Inside a mower's dry electronics box, a 380 g battery, 72 mm long, 100 mm wide and 26 mm high, must stay put when the mower is dropped or knocked, which can push it up with 40 N. Two bosses for 4.2 mm screws with 8 mm heads stand on its centre line, 85.5 mm apart, with their tops 2.7 mm above the battery, and the box's rear wall is 5.6 mm behind the rear one's axis; a foam pad 40 x 12 x 4 mm lies on the battery's middle, and leads pass 20 mm to one side of the line.

A bar across the two bosses does the job. Its flat underside squeezes the 4 mm foam to 2.7 mm, about a third, so the battery is held without rattling and without a tight tolerance.

It is 96.5 mm long, 20 mm wide and 2.6 mm thick, in PP-GF30. A flat bar of that section would bend about 3.6 mm under 40 N, more than the foam's squeeze. Two ribs, 2 mm thick, raise it to 8 mm high, and the bending falls to about 0.3 mm and the stress to about 15 MPa.

The ribs stand 14 mm apart inside, so the screw heads and a driver fit between them. The bar runs 6 mm past the front screw but only 5 mm past the rear one, which clears the wall by 0.6 mm. Turned round, it would foul the wall by 0.4 mm, so the longer end goes to the front. Everything rises from the flat underside, so the whole form lies in one mould half with no slides.

The model, in build123d:

```python
"""Battery strap. x runs from the mower's drive axle toward its tail; z = 0 is the underside, on the bosses' tops."""

import math
from build123d import *

ADD = Mode.ADD
CUT = Mode.SUBTRACT
CLEAR = 4.6
STRAP_SCREWS = [(191, 0), (276.5, 0)]
STRAP_T = 2.6


def oblong(x0, x1, y0, y1, r=0):
    return [(x0, y0, r), (x1, y0, r), (x1, y1, r), (x0, y1, r)]


def slope(degrees):
    return math.tan(math.radians(degrees))


def outline(corners, grow=0.0):
    """A sketch through corners (u, v) or (u, v, radius), set out all round by grow."""
    if sum(a[0] * b[1] - a[1] * b[0] for a, b in zip(corners, [*corners[1:], corners[0]])) < 0:
        corners = corners[::-1]
    points, runs = [Vector(c[0], c[1]) for c in corners], []
    for k, (here, corner) in enumerate(zip(points, corners)):
        come, go = (here - points[k - 1]).normalized(), (points[(k + 1) % len(points)] - here).normalized()
        turn = math.atan2(come.cross(go).Z, come.dot(go))
        out = (come + go).normalized().cross(Vector(0, 0, 1))
        tip = here + out * (grow / math.cos(turn / 2))
        if len(corner) < 3 or not corner[2]:
            runs.append([tip])
            continue
        r = max(corner[2] + math.copysign(1, turn) * grow, 0.3)
        back = r * abs(math.tan(turn / 2))
        runs.append([tip - come * back, tip - out * math.copysign(r / math.cos(turn / 2) - r, turn), tip + go * back])
    edges = []
    for run, after in zip(runs, [*runs[1:], runs[0]]):
        edges += [Edge.make_three_point_arc(*run)] if len(run) == 3 else []
        edges.append(Edge.make_line(run[-1], after[0]))
    return Face(Wire(edges))


def pad(corners, start, end, draft=1.0, grow=0.0, mode=ADD, on=Plane.XY):
    """A feature with this outline at start, which narrows by the draft toward end."""
    first = on.offset(start) * outline(corners, grow)
    if not draft:
        return extrude(first, amount=end - start, dir=on.z_dir, mode=mode)
    return loft([first, on.offset(end) * outline(corners, grow - abs(end - start) * slope(draft))], ruled=True, mode=mode)


def pegs(spots, d, start, end, draft=1.0, mode=ADD, on=Plane.XY):
    """Round bosses or holes, d across at start, which narrow by the draft toward end."""
    way, length = on.z_dir * math.copysign(1, end - start), abs(end - start)
    bases = [Plane(on.from_local_coords((p[0], p[1], start)), x_dir=on.x_dir, z_dir=way) for p in spots]
    add([Solid.make_cone(d / 2, d / 2 - length * slope(draft), length, b) if draft else Solid.make_cylinder(d / 2, length, b) for b in bases], mode=mode)


def ribs(lines, t, start, end, mode=ADD, on=Plane.XY, draft=0.5):
    """Straight ribs (u0, v0, u1, v1), t thick at start and thinner toward end."""
    plates = []
    for u0, v0, u1, v1 in lines:
        a, b = Vector(u0, v0), Vector(u1, v1)
        n = (b - a).normalized().cross(Vector(0, 0, t / 2))
        plan = [(p.X, p.Y) for p in (a + n, b + n, b - n, a - n)]
        plates.append(Solid.make_loft([(on.offset(z) * outline(plan, -abs(z - start) * slope(draft))).outer_wire() for z in (start, end)], ruled=True))
    add(plates, mode=mode)


(front, _), (back, _) = STRAP_SCREWS
with BuildPart() as strap:
    pad(oblong(front - 6, back + 5, -10, 10, 4), 0, STRAP_T, 1)
    ribs([(front - 1, y, back, y) for y in (-8, 8)], 2, 2, 8)
    pegs(STRAP_SCREWS, CLEAR, -1, 4, 0, CUT)

result = strap.part
```
